- Purpose: stiffens the corner where an upright post meets a level beam, in the cage that carries a firefighting robot's fan.
- Both are 50 × 50 × 5 square steel tubes with their centre lines in one plane. The corner between the post's side and the beam's underside is the datum.
- The post's foot is 712 mm below the beam and acts as a hinge.
- Load: a shock on the fan pushes each post with 1.65 kN at its foot, in the plane of the corner, either way.
- Hot and damp, beside the engine.
- 80 are needed each year.

The push makes 1.65 × 0.712 = 1.17 kN m at the corner. On the bare tube, with a section modulus of 10.8 cm³, that is 108 MPa right in the corner weld. A gusset moves the critical section down the post: with 170 mm legs it sees 1.65 × 0.542 = 0.89 kN m, or 83 MPa, away from that weld.

The gusset is 6 mm S235, close to the tube's 5 mm wall, so one weld setting suits both. If only a 60 mm strip along the free edge worked, about 104 mm from the corner, it would carry 11 kN at 31 MPa. Over its 212 mm length it would buckle at some 140 MPa, so the edge needs no flange.

Both ends are cut square, 20 mm high, because a sharp tip would burn away in welding. It is laser-cut flat.

The inner corner is bevelled by 15 × 15 mm, because the weld between post and beam lies there: a sharp corner would land on it, and a fillet with 5 mm legs would hold the gusset 2.5 mm off both tubes. The bevel clears that fillet by 7 mm, and the strip along the free edge stays whole.

The model, in OpenSCAD:

```openscad
// Cage brace.

$fn = 96;

bevel = 15;  // clears the weld between post and beam
outline = [[-bevel, 0], [-170, 0], [-170, -20], [-20, -170], [0, -170], [0, -bevel]];
thick = 6;

// The plane at x; sketches on it read y, z and grow toward +x.
module across(x) {
    translate([x, 0, 0])
        rotate([90, 0, 90])
            children();
}

across(-3)
    linear_extrude(height = thick)
        polygon(outline);
```
